This housing joins a robot's upper arm to its elbow drive, outside a space station.

- Datum: the face that takes the drive's flange, on the drive's axis.
- Drive: 98 mm pilot, 122 mm flange, eight M4 screws on a 112 mm circle starting 11.25° from the arm's direction, and a 4 mm dowel at 45°. The screws are driven straight from the far end.
- Far end: a cap 102 mm across, with a 1.5 mm wall, butts at 151 mm and laps 12 mm, with six radial M3 screws.
- Upper arm: square to the drive's axis, 75 mm from the datum. Its two eight-sided half shells, 120 mm across flats with 2 mm walls and 3.5 mm inner lips, begin 88 mm from the drive's axis. They lap 14 mm and are held by twelve M4 screws.
- A 6 mm harness passes into the arm.
- Load: 190 N m about the drive's axis.
- Trapped air must escape during ascent.
- Four a year.

Two round bores must meet squarely and carry 190 N m, and four pieces a year don't justify a casting. I mill the housing from a 7075 block and bore it on the lathe.

The drum is 102 mm outside with a 2 mm wall. The neck toward the arm is 86 mm outside and 82 inside; 190 N m bends it with 190,000 / 10,800 = 18 MPa, and 10 mm blends ease its roots. At the arm, a 5 mm collar continues the shells' eight-sided outline. Beyond it a 14 mm spigot fills the shells, and is narrowed on two sides for their lips.

The neck hides two of the drive's screws, so 4.5 mm holes run through it for a straight driver. The far end thickens inward to about 4 mm, which gives the cap's M3 screws thread. Sixteen 3 mm holes let the air out.

The model, in build123d:

```python
"""Elbow housing. The brief's datum, the face that takes the drive's flange, lies at z = 15; the far end is up, and the arm runs along x."""

from dataclasses import dataclass
from math import cos, pi, radians, sin, tan
from build123d import *

CLEARANCE = {3: 3.4, 4: 4.5, 5: 5.5, 6: 6.6}
LEAD = 0.5
WIDE_FIT = 0.05


@dataclass(frozen=True)
class Joint:
    """One size of joint. z runs from the seam, where the next link's flange ends, into the drum; the side port points along x."""

    size: int  # of the strain wave gear
    drum: int
    length: int
    port_at: int
    port: int
    neck: int
    flats: int  # of the eight-sided link that this size sits in
    link_bore: int
    roller: int  # bore of the crossed roller bearing
    clamp_screws: int
    gear: int  # catalogue sizes of the cup-type gear set from here on
    gear_circle: int
    gear_screw: int
    gear_screw_length: int
    gear_pilot: int
    gear_width: float
    cup: float
    cup_at: int
    boss: int
    boss_bore: int
    boss_circle: int
    boss_screw: int
    boss_screw_length: int
    boss_pin: int
    stator: int  # catalogue sizes of the frameless motor
    stator_bore: int
    brake: float  # N m at the rotor
    brake_length: int
    brake_screw_length: int
    rated: int  # N m
    peak: int

    ring = property(lambda j: j.drum + 2 * RING_STEP)
    bolt_radius = property(lambda j: (j.drum + RING_STEP) / 2)
    bore = property(lambda j: j.drum - 2 * WALL)
    cap_at = property(lambda j: j.length - CAP_LENGTH)
    roller_outside = property(lambda j: j.roller + 2 * ROLLER_SECTION)
    shield = property(lambda j: j.stator + 15)
    shield_radius = property(lambda j: j.stator / 2 + 4)
    brake_back = property(lambda j: BRAKE_AT + j.brake_length)
    standoff = property(lambda j: BOARD_AT - j.brake_back)
    can = property(lambda j: j.gear / 2 + 2.5)
    gear_seat = property(lambda j: GEAR_BACK - j.gear_width)
    gear_floor = property(lambda j: j.gear_screw_length - j.gear_width + 0.5)
    hub = property(lambda j: j.roller / 2 - HUB_WALL)
    spigot_width = property(lambda j: j.flats - 2 * (WALL + LIP + SHELL_PLAY))


BIG = Joint(25, 118, 210, 98, 110, 100, 120, 104, 90, 12, 85, 75, 4, 16, 67, 10, 62.5, 16, 40, 20, 30, 6, 10, 4, 85, 53, 2.5, 24, 30, 87, 229)
SMALL = Joint(20, 102, 198, 90, 108, 86, 104, 87, 80, 8, 70, 62, 3, 12, 54, 7.5, 51, 21, 32, 16, 24, 5, 12, 3, 69, 42, 1.2, 16, 25, 52, 120)
WALL = 2  # drums, necks and link shells
RING_STEP = 10  # seam rings and flanges stand this far proud of the drum
FLANGE_FRONT = 15
FLANGE_BACK = 22
RING_SCREWS = 8
RING_START = 11.25
ACCESS = CLEARANCE[4]  # holes in line with the screws that a drum or its neck hides, for a straight driver
RING_PIN = 4
RING_PIN_ANGLE = 45
BLEND = 10  # where the neck meets drum and flange
CAP_LENGTH = 32
CAP_WALL = 1.5
CAP_LAP = 12
CAP_SCREWS = 6
CAP_LAND = 5.5
LAND_RUN = 4  # the cap's land runs on this far inside the drum
VENT, VENT_STATIONS, VENT_ROWS = 3, (31, 37, 47, 53), 8
ROLLER_SECTION = 8
HUB_WALL = 9
GEAR_BACK = 50
BRAKE_AT = 102
BOARD_AT = 138
ELBOW_PORT, ELBOW_COLLAR = 88, 5
SHELL_LAP = 14
SHELL_SCREW_PITCH = 22
LIP = 3.5
SHELL_PLAY = 0.05
BELOW = (Align.CENTER, Align.CENTER, Align.MAX)


def outline(points, plane=Plane.XY):
    """A closed sketch through the points. A third number chamfers that corner, or rounds it if it is negative."""
    with BuildSketch(plane) as sketch:
        with BuildLine():
            Polyline(*[p[:2] for p in points], close=True)
        make_face()
        for x, y, size in (p for p in points if len(p) == 3):
            corner = sketch.vertices().sort_by_distance((x, y, 0))[0]
            chamfer(corner, size) if size > 0 else fillet(corner, -size)
    face = sketch.sketch.face()
    return face if face.normal_at().dot(plane.z_dir) > 0 else -face


def section(points):
    """Half the section of a round piece, as (radius, z)."""
    return outline(points, Plane.XZ)


def polar(radius, angle):
    return radius * cos(radians(angle)), radius * sin(radians(angle))


def circle(count, radius, z, start=0, facing=1):
    """Places on a bolt circle; their z points out of the work, up or down."""
    return [Pos(*polar(radius, start + 360 * k / count), z) * Rot(90 - 90 * facing, 0, 0) for k in range(count)]


def spokes(angles, radius, z):
    """Places on a rim; their z points away from the axis."""
    return [Rot(0, 0, angle) * Pos(radius, 0, z) * Rot(0, 90, 0) for angle in angles]


def around(count, start=0):
    return [start + 360 * k / count for k in range(count)]


def within(frame, places):
    return [frame * place for place in places]


def holes(places, diameter, depth):
    with Locations(*places):
        Cylinder(diameter / 2, depth, align=BELOW, mode=Mode.SUBTRACT)


def port_frame(j, reach=None):
    """The face of a drum's side port; its z points out."""
    return Pos(reach or j.port, 0, j.port_at) * Rot(0, 90, 0)


def ring_places(j, z, facing=1):
    """The bolt circle that holds a module in its drum or link."""
    return circle(RING_SCREWS, j.bolt_radius, z, RING_START, facing)


def under_neck(j, places):
    return [place for place in places if place.position.X > 0 and abs(place.position.Y) < j.neck / 2]


def ring_pin_place(j, z, facing=1):
    return circle(1, j.bolt_radius, z, RING_PIN_ANGLE, facing)


def cap_places(j, radius):
    return spokes(around(CAP_SCREWS), radius, j.cap_at + CAP_LAP / 2)


def vent_places(j, angles):
    return [Rot(0, 0, angle) * Pos(j.drum / 2 + 1, side * VENT_ROWS / 2, z) * Rot(0, 90, 0) for angle in angles for side in (-1, 1) for z in VENT_STATIONS]


def flange_holes(j, turn=Location()):
    """For the screws and the dowel of the module that a drum or neck holds."""
    holes(ring_places(j, FLANGE_BACK), CLEARANCE[4], FLANGE_BACK - FLANGE_FRONT)
    holes(within(turn, ring_pin_place(j, FLANGE_BACK)), RING_PIN, FLANGE_BACK - FLANGE_FRONT)


def drum_outside(j):
    spigot = j.drum / 2 - CAP_WALL - WIDE_FIT
    return [(j.ring / 2, FLANGE_FRONT, LEAD), (j.ring / 2, FLANGE_BACK), (j.drum / 2, FLANGE_BACK), (j.drum / 2, j.cap_at), (spigot, j.cap_at), (spigot, j.cap_at + CAP_LAP, LEAD)]


def drum_inside(j):
    land = j.drum / 2 - CAP_LAND
    return [(land, j.cap_at + CAP_LAP), (land, j.cap_at - LAND_RUN), (j.bore / 2, j.cap_at - LAND_RUN), (j.bore / 2, FLANGE_FRONT + LEAD), (j.bore / 2 + LEAD, FLANGE_FRONT)]


def make_drum(j, reach, flange, flange_thick):
    """Drum, neck, the blank of the port's flange, and the bore for the joint."""
    end, port = j.cap_at + CAP_LAP, Plane(port_frame(j, reach) * Rot(90, 0, 0))
    neck = [(0, 0), (flange / 2, 0), (flange / 2, -flange_thick), (j.neck / 2, -flange_thick, -BLEND), (j.neck / 2, -reach), (0, -reach)]
    with BuildPart() as drum:
        revolve(section([(0, FLANGE_FRONT), *drum_outside(j), (0, end)]), Axis.Z)
        revolve(outline(neck, port), Axis((0, 0, j.port_at), (1, 0, 0)))
        fillet([e for e in drum.edges() if e.geom_type not in (GeomType.LINE, GeomType.CIRCLE)], BLEND)
        revolve(section([(0, end), *drum_inside(j), (0, FLANGE_FRONT)]), Axis.Z, mode=Mode.SUBTRACT)
        flange_holes(j)
        holes(under_neck(j, ring_places(j, j.cap_at)), ACCESS, j.cap_at - FLANGE_BACK)
        holes(cap_places(j, j.drum / 2), 3, CAP_LAND + 1)
        holes(vent_places(j, (90, 270)), VENT, 2 * WALL + 1)
    return drum.part


def link_spigot(j):
    """The eight-sided spigot that a link's shells lie on, narrowed for their lips."""
    flats = j.flats - 2 * (WALL + SHELL_PLAY)
    side, half = flats / 2 * tan(pi / 8), j.spigot_width / 2
    corner = side + flats / 2 - half
    return [(flats / 2, -side), (flats / 2, side), (corner, half), (-corner, half), (-flats / 2, side), (-flats / 2, -side), (-corner, -half), (corner, -half)]


def shell_places(j, z, side):
    """Three pairs of screws hold each end of a shell."""
    return [place * Pos(0, y * SHELL_SCREW_PITCH / 2, 0) for place in spokes([side - 45, side, side + 45], j.flats / 2, z) for y in (-1, 1)]


def elbow_frame():
    return port_frame(SMALL, ELBOW_PORT)


frame, blank = elbow_frame(), BIG.flats / cos(pi / 8) + 1
with BuildPart() as elbow:
    add(make_drum(SMALL, ELBOW_PORT, blank, ELBOW_COLLAR))
    collar = Plane(frame)
    with BuildSketch(collar):
        Circle(blank)
        RegularPolygon(BIG.flats / 2, 8, major_radius=False, rotation=22.5, mode=Mode.SUBTRACT)
    extrude(amount=-ELBOW_COLLAR - 1, mode=Mode.SUBTRACT)
    extrude(outline(link_spigot(BIG), collar), SHELL_LAP)
    holes([frame * Pos(0, 0, SHELL_LAP)], BIG.link_bore, SHELL_LAP + 2)
    holes([frame], SMALL.neck - 2 * WALL, ELBOW_PORT)
    holes(within(frame, shell_places(BIG, SHELL_LAP / 2, 0) + shell_places(BIG, SHELL_LAP / 2, 180)), 4, 12)

result = elbow.part
```
